- Back plate of a hand-driven trim slide at the tip of a welding boom. It carries the slide's two rails and the two end plates that hold its screw.
- Datum: the plate's centre; x along the slide, y up.
- Behind it: a steel boom plate, 124 wide, with M6 threads at (±52, ±22).
- Rails: 15 wide, 190 long, at y ±40, five M3 screws each at 40 pitch, reaching 6.5 mm below the rail. They must be parallel.
- End plates: 12 thick, 266 apart inside. Each takes M5 screws from behind at y ±54 and 4 mm dowels at y ±20.
- A carriage passes close over the plate between the ends.
- Load: 70 N m tipping forward, which pulls the upper rail off with 0.9 kN and presses on the lower one.
- Spatter and dust nearby. Quantity: 30 a year.

Parallel rails decide how this is made. I mill it from 6061 plate and cut both rail seats, the dowel holes and the threads in one holding, so their positions don't depend on reclamping. Aluminium also keeps weight off the boom's tip.

The plate is 290 x 120 x 12. Its length is the 266 mm span plus two 12 mm ends. The seats are 2 mm deep, which leaves 10 mm beneath for the M3 threads.

One rail lies against a shoulder. The other seat has 1 mm of play on each side, so that rail can be set parallel with the carriage.

The four M6 holes to the boom are countersunk, because the carriage runs over them. The end-plate screws enter from behind at x ±139. Their heads stand proud there, but well outside the 124 mm boom plate.

The part in CadQuery (millimetres):

```python
"""Cross back. x and y run from the plate's centre; z = 0 is the axis of the slide's screw, 29 in front of the plate, and +z points away from the boom."""

import math
import cadquery as cq


def grid(across, along):
    return [(u, v) for u in across for v in along]


def corners(u, v):
    return grid((-u, u), (-v, v))


CLEAR = {3: 3.4, 4: 4.5, 5: 5.5, 6: 6.6, 8: 9, 10: 11, 12: 13.5, 16: 17.5}
SINK = 2.24  # head of an ISO 10642 screw, in diameters
SNUG = 0.03
SEAT_DEPTH = 2
SEAT_PLAY = 1
RAIL_15 = dict(w=15, pitch=40, screw=3, block_h=16)
SLIDE_RAIL_L = 190
END_T = 12
SLIDE_DOWEL = (4, 16)
CROSS_SPAN = 266
CROSS_W = 120
CROSS_BACK_T = 12
CROSS_RAIL_Y = 40
CARRIAGE_Z = (-15, 26)
CROSS_SEAT_Z = CARRIAGE_Z[0] - RAIL_15["block_h"]
CROSS_END_Z = (CROSS_SEAT_Z + SEAT_DEPTH, CARRIAGE_Z[1])
CROSS_MOUNT, CROSS_END_SCREW_Y, CROSS_DOWEL_Y = corners(52, 22), 54, 20


def span(size, middle=0):
    return middle - size / 2, middle + size / 2


def seat_lanes(width, apart):
    """Two milled lanes: in the first, rail or block lies against a shoulder; in the second it is free to follow."""
    return [(-apart - width / 2 - SEAT_PLAY, -apart + width / 2), span(width + 2 * SEAT_PLAY, apart)]


CROSS_END_SCREWS, CROSS_DOWELS = [corners((CROSS_SPAN + END_T) / 2, y) for y in (CROSS_END_SCREW_Y, CROSS_DOWEL_Y)]


top, length = CROSS_END_Z[0], CROSS_SPAN + 2 * END_T
part = (
    cq.Workplane("XY", origin=(0, 0, top))
    .rect(length, CROSS_W)
    .extrude(-CROSS_BACK_T)
    .edges("|Z")
    .fillet(1)
)
for low, high in seat_lanes(RAIL_15["w"], CROSS_RAIL_Y):
    lane = cq.Workplane("XY", origin=(0, (low + high) / 2, CROSS_SEAT_Z)).box(
        length, high - low, SEAT_DEPTH, centered=(True, True, False)
    )
    part = part.cut(lane)

result = (
    part.faces(">Z")
    .workplane(origin=(0, 0, top))
    .rarray(RAIL_15["pitch"], 2 * CROSS_RAIL_Y, math.ceil(SLIDE_RAIL_L / RAIL_15["pitch"]), 2)
    .hole(RAIL_15["screw"])
    .pushPoints(CROSS_END_SCREWS)
    .hole(CLEAR[5])
    .pushPoints(CROSS_DOWELS)
    .hole(SLIDE_DOWEL[0] - SNUG)
    .pushPoints(CROSS_MOUNT)
    .cskHole(CLEAR[6], SINK * 6, 90)
)
```
